A chain ratchet has to stand off the curved plate that presses on a drum. Design the bracket between them.

- The plate's outside is a cylinder of 295 mm radius with its axis upright. It is 204 mm high, and the ratchet sits at mid-height.
- The ratchet turns on a stud with a 13.9 mm end, square to the bracket's face.
- The pawl's M8 shoulder screw is level with the stud and 52 mm to one side.
- The pawl spring's 1.2 mm leg enters the face 6.6 mm from the pawl screw toward the stud, and 28 mm below it.
- The M8 screw ends 13 mm behind the face, with a nut that must be fitted from above.
- The chain pulls on the ratchet with 1,800 N, 24 mm in front of the face, along the line of stud and screw.

One per machine, 200 a year, for indoor use.

The nut behind the face and the curved plate below it suggest a channel: a flat face on two legs, open at the top for the nut.

It is laser cut and bent from 5 mm S355. The 1.5 mm hole for the spring's leg is too small for the laser in this sheet, and is drilled. The face is 100 mm wide and 80 mm high, and stands 27 mm off the plate, which leaves 22 mm behind the sheet, where the screw stands out by 8 mm. The legs are 30.5 mm deep, because the plate has curved away by 3.5 mm where they land. Inside bends have a 6 mm radius, and the holes stay clear of them.

The chain's pull tips the stud with 1,800 N × 26.5 mm = 48 N m. If one side of the face took it all, past the 14 mm hole, the stress would be about 173 MPa.

A tapered flap is bent back 21 degrees from the lower edge. It covers the middle of that end and leaves a gap at each side, which widens from a few millimetres at the face to about 37 mm at the plate. Its tip comes within about 2 mm of the plate, close enough to weld.

CAD program (CadQuery, mm):

```python
"""Ratchet bracket. A channel with a pointed flap; z = 0 is the face that carries the ratchet, and y points up."""

from math import sqrt
import cadquery as cq

CLAMP_T = 5
CLAMP_R = 290
BRACKET_W = 100
BRACKET_H = 80
BRACKET_RISE = 27
BRACKET_T = 5
BRACKET_R = 6
BRACKET_LEG = BRACKET_RISE + (CLAMP_R + CLAMP_T) - sqrt((CLAMP_R + CLAMP_T) ** 2 - (BRACKET_W / 2 - BRACKET_T) ** 2)
FLAP_L, FLAP_W, FLAP_BEND = 55, 76, 21
STUD_X = 22
PAWL_X = -52
SPRING_R = 6.6
SPRING_LEG = 28


def flap_outline(root):
    return [(FLAP_W / 2, root), (-FLAP_W / 2, root), (-8, root - FLAP_L), (8, root - FLAP_L)]


def block(width, height, top, radius):
    """A block below z = top, with its two upper edges along y rounded."""
    return (
        cq.Workplane("XY", origin=(0, 0, top - height))
        .box(width, BRACKET_H, height, centered=(True, True, False))
        .edges("|Y and >Z")
        .fillet(radius)
    )


half = BRACKET_T / 2
hinge = (0, -BRACKET_H / 2, -BRACKET_T - BRACKET_R)

channel = block(BRACKET_W, BRACKET_LEG, 0, BRACKET_R + BRACKET_T).cut(
    block(BRACKET_W - 2 * BRACKET_T, BRACKET_LEG - BRACKET_T, -BRACKET_T, BRACKET_R)
)

bend = (
    cq.Workplane("XZ", origin=hinge)
    .moveTo(0, BRACKET_R + half)
    .rect(FLAP_W, BRACKET_T)
    .revolve(FLAP_BEND, (0, 0, 0), (1, 0, 0))
)

flap = (
    cq.Workplane("XY", origin=(0, 0, -BRACKET_T))
    .polyline(flap_outline(-BRACKET_H / 2))
    .close()
    .extrude(BRACKET_T)
    .edges("|Z and <Y")
    .fillet(4)
    .rotate(hinge, (1, hinge[1], hinge[2]), FLAP_BEND)
)

bracket = channel.union(bend).union(flap)

for x, y, d in [
    (STUD_X, 0, 14),
    (STUD_X + PAWL_X, 0, 8),
    (STUD_X + PAWL_X + SPRING_R, -SPRING_LEG, 1.5),
]:
    bracket = bracket.cut(cq.Workplane("XY").moveTo(x, y).circle(d / 2).extrude(-(BRACKET_T + 1)))

result = bracket
```
